- Insulates two live terminals from an earthed steel deck in a braking resistor: 1,150 V DC, about 70 °C, hotter after a fault. It must not burn or soften. 3,000 a year.
- Datum: deck face and fixing axis; y up.
- Deck: M4 thread at the origin; pegs 4 mm across, 0.7 mm high, at (-14, -12) and (14, 12).
- Terminals: brass blocks 9 wide, 13 high, 24 mm long at x = ±14, their length along y. Each has a 6 mm square bore, centred 4.5 mm above its underside, and two M4 pan-head screws from the front at y = ±5.5, heads 8 mm. A 0.3 mm guard clips over its lower mouth.
- Cable cores, up to 10 mm², enter from below; the resistor's leads from above.
- Live parts to earthed metal, the fixing screw included: 8 mm clearance, 16 mm creepage.
- Room: 60 x 50 x 50 mm.

Steatite neither burns nor softens. It shrinks in firing, so fits are loose and there are no threads in it. The block is dry-pressed along the wire direction, and the screw wells and the fixing hole are drilled before firing.

It measures 44 x 40 x 33 mm. The brass slides in from above, into 9.6 x 13.6 mm pockets, and stops against the lower wall. Its clamp screws, sunk in 8.6 mm wells, then keep it captive.

Creepage sets the heights. The pocket floor is 10 mm above the deck, and the brass ends 8 mm inside the upper face. Below, a funnel 7.5 mm long leads the strands in from 10 mm to 5.5 mm; funnel and face together give about 17 mm to the deck.

The fixing screw is earthed, so it sits in a trough between the poles, its seat 20.5 mm below the top. Two grooves underneath fit over the pegs and stop the block turning.

The part in FreeCAD (millimetres):

```python
"""Terminal block."""

import FreeCAD as App
import Part
from FreeCAD import Vector

SIDES = (-1, 1)
M4_CLEAR = 4.5
PEG_D = 4
PEG_H = 0.7
BLOCK_W = 44
BLOCK_L = 40
BLOCK_H = 33
BLOCK_R = 2
POLE_X, BLOCK_FLOOR, BLOCK_PLAY, BLOCK_SEAT, WELL_D, SEAT_W = 14, 10, 0.3, 12.5, 8.6, 9.6
FUNNEL_D, THROAT_D = 10, 5.5
INSERT_W = 9
INSERT_H = 13
INSERT_L = 24
INSERT_AXIS = 4.5
CLAMP_Y = 5.5
GUARD_T = 0.3
GUARD_GAP = 0.1


def rounded_bar(width, length, height, radius, x, y, z):
    """A bar along y, centred on x, from y and z up, with its long edges rounded."""
    bar = Part.makeBox(width, length, height, Vector(x - width / 2, y, z))
    return bar.makeFillet(radius, [e for e in bar.Edges if e.BoundBox.YLength > length / 2])


stop = INSERT_L / 2 + GUARD_GAP + GUARD_T + GUARD_GAP
block = rounded_bar(BLOCK_W, BLOCK_L, BLOCK_H, BLOCK_R, 0, -BLOCK_L / 2, 0)

cuts = []
for s in SIDES:  # grooves for the deck's pegs
    cuts.append(rounded_bar(PEG_D + 2 * BLOCK_PLAY, BLOCK_L + 2, 2 * (PEG_H + BLOCK_PLAY), BLOCK_PLAY,
                            s * POLE_X, -BLOCK_L / 2 - 1, -(PEG_H + BLOCK_PLAY)))
# the fixing screw sits in a trough between the poles
cuts.append(rounded_bar(SEAT_W, BLOCK_L + 2, BLOCK_H, BLOCK_PLAY, 0, -BLOCK_L / 2 - 1, BLOCK_SEAT))
for s in SIDES:  # pockets: the brass slides in from above
    cuts.append(rounded_bar(INSERT_W + 2 * BLOCK_PLAY, BLOCK_L, INSERT_H + 2 * BLOCK_PLAY, BLOCK_PLAY,
                            s * POLE_X, -stop, BLOCK_FLOOR))
for s in SIDES:  # funnels guide the cable's cores
    cuts.append(Part.makeCone(THROAT_D / 2, FUNNEL_D / 2, BLOCK_L / 2 - stop,
                              Vector(s * POLE_X, -stop, BLOCK_FLOOR + INSERT_AXIS), Vector(0, -1, 0)))
cuts.append(Part.makeCylinder(M4_CLEAR / 2, BLOCK_H))
for sx in SIDES:
    for sy in SIDES:
        cuts.append(Part.makeCylinder(WELL_D / 2, BLOCK_H - BLOCK_FLOOR - INSERT_H,
                                      Vector(sx * POLE_X, sy * CLAMP_Y, BLOCK_FLOOR + INSERT_H)))

for c in cuts:
    block = block.cut(c)

result = block.removeSplitter()
Part.show(result)
```
